The spindle of a robot's wrist turns in a pair of angular-contact bearings. A rotary actuator's hollow rotor sits above them on the same spindle, and a nut at the top clamps the whole stack. This part fills the gap between bearing and rotor.

- Spindle: 30 mm diameter.
- Below: the upper bearing's inner ring, 42 mm outside.
- Above: the rotor's end face, 42 mm across.
- Gap: 8 mm from face to face.
- Around it stands a fixed ring with a 54 mm bore, which it must not touch.
- Clamping force: allow 20 kN. The bearings' preload depends on it, so the faces must be parallel.
- It turns with the spindle, up to 90° a second.
- 25 a year.

The nut's force must reach the inner ring without touching the outer one or the fixed ring, so a plain collar is enough. It is turned from S235, parted off a little over length and zinc plated. A parted face is not true enough to seat a bearing, and zinc builds up at its edges, so both faces are ground last, to 8 mm and parallel within 0.01 mm.

The bore is 30.2 mm. That slides easily over the spindle and still keeps the collar central. The outside is 38 mm, which bears on most of the inner ring's face, stays 2 mm inside its edge, and leaves 8 mm all round to the fixed ring.

The section is 418 mm², so 20 kN presses it to 48 MPa. Mild steel carries that without yielding, and the preload stays where it was set.

The model, in CadQuery:

```python
"""Bearing spacer."""

import cadquery as cq

WRIST_SHAFT = 30
WRIST_BEARING = (62, 16)
WRIST_SHOULDER = 38
YOKE_BOTTOM = -72
YOKE_SEAT = -27
YOKE_LIP = 5


def make_sleeve(bore, d, length):
    return cq.Workplane("XY").circle(d / 2).circle(bore / 2).extrude(length)


TURN_BEARINGS = YOKE_BOTTOM + YOKE_LIP


def make_bearing_spacer():
    return make_sleeve(WRIST_SHAFT + 0.2, WRIST_SHOULDER, YOKE_SEAT - TURN_BEARINGS - 2 * WRIST_BEARING[1])


result = make_bearing_spacer()
```
